Three upright circuit boards are held at their rear edges only. Until the housing round them is potted, something has to keep their front parts in line, also while the housing slides over them from the front.

Origin on the housing's axis, X across, Y up. The boards are 1.6 thick, with their middles at X −24, 8 and 25 and their lower edges at Y −33. Each has a notch in that edge, 3.2 long and 2 deep, all at the same distance along the boards.

The housing's bore is 71 wide with its floor at Y −35.5. Its corners are cut at 45°, where X plus Y comes to 61. Two round-topped ribs run along the floor at X ±16.3, 6.5 wide, up to Y −28.75.

One board is at 680 V, so the piece must insulate and not feed a flame. It stays in the potting for good. 3,000 a year.

The notches already fix the place along the axis, so a thin bar across the floor is enough: 3 mm thick, with 0.1 of play on each side in a notch. It needs no other fastening, and the potting locks it.

The bar's top is at Y −29.5. Each slot is 1.8 wide for a 1.6 board and flares at the top, so the three boards find their places together. The notch's edge at −31 puts 1.5 mm of board in the slot, with 0.7 free below it.

The two floor ribs stand higher than the bar, so it arches over them with 0.3 of clearance and 2 mm of material. Its outline follows the bore with 0.15 to 0.2 of play. The front edge is bevelled, because the housing arrives from there.

I mould it in flame-retardant PBT with 30% glass, which insulates and stays stiff at this thickness.

The part in build123d (millimetres):

```python
"""Board comb. Its front edge is a lead-in for the shell; the slots flare for the boards."""

import math
from build123d import *

LEAD = 0.5  # lead-in chamfers
BOX = 79.5
ROOM = 35.5  # half width of the shell's bore
ROOM_TOP = 32
ROOM_CORNER = 61  # across plus up, on the bore's corner flats
ROOM_R = 2
EARTH_SCREWS = [(side * 16.3, -32) for side in (-1, 1)]  # in the ends of the two ribs on the shell's floor
EARTH_RIB_W = 6.5
BOARD_T = 1.6
BOARD_FOOT = -33  # below the axis
BOARD_YS = CONTROL_Y, POWER_Y, NETWORK_Y = -23.2, 8.8, 25.8  # in this part's X: the boards' faces on the +X side
GUIDE_PLAY = 0.15
COMB_T = 3
COMB_NOTCH = 2
COMB_TEETH = 3.5  # above the boards' lower edges
COMB_PLAY = 0.1


def outline(points, radius=0):
    """A polygon. A point's third number rounds that corner; radius rounds them all."""
    with BuildSketch() as sketch:
        Polygon(*[p[:2] for p in points], align=None)
        for x, y, r in (p for p in points if len(p) == 3):
            fillet(sketch.vertices().sort_by_distance((x, y))[0], r)
        if radius:
            fillet(sketch.vertices(), radius)
    return sketch.sketch


def octagon(side, top, corner):
    half = [(side, corner - side), (corner - top, top), (top - corner, top), (-side, corner - side)]
    return [*half, (-side, side - corner), (side - corner, -side), (corner - side, -side), (side, side - corner)]


def room_corners(inset=0):
    return octagon(ROOM - inset, ROOM_TOP - inset, ROOM_CORNER - inset * math.sqrt(2))


def earth_ribs(grow=0):
    """The two ribs on the shell's floor, round about their screws."""
    with BuildSketch() as sketch:
        with Locations(*[(x, y - 5) for x, y in EARTH_SCREWS]):
            SlotCenterToCenter(10, EARTH_RIB_W + 2 * grow, rotation=90)
    return sketch.sketch


def comb_section():
    """A bar across the shell's floor, which arches over the earth ribs."""
    with BuildSketch() as sketch:
        with Locations((0, BOARD_FOOT + COMB_TEETH)):
            Rectangle(BOX, BOX, align=(Align.CENTER, Align.MAX))
        add(earth_ribs(2.3))
    return sketch.sketch


floor, top, half = BOARD_FOOT + COMB_NOTCH - 0.7, BOARD_FOOT + COMB_TEETH, BOARD_T / 2 + COMB_PLAY
slot = [(half, floor), (half, top - LEAD), (half + LEAD, top), (half + LEAD, top + 0.1)]
with BuildPart() as comb:
    loft([Pos(0, 0, z) * outline(room_corners(inset), ROOM_R) for z, inset in ((0, GUIDE_PLAY), (COMB_T - 1, 0.2), (COMB_T, 0.2 + LEAD))], ruled=True)
    extrude(comb_section(), COMB_T, dir=(0, 0, 1), mode=Mode.INTERSECT)
    with BuildSketch():
        add(earth_ribs(0.3))
        with Locations(*[(y - BOARD_T / 2, 0) for y in BOARD_YS]):
            Polygon(*slot, *[(-x, y) for x, y in reversed(slot)], align=None)
    extrude(amount=COMB_T, mode=Mode.SUBTRACT)

result = comb.part
```
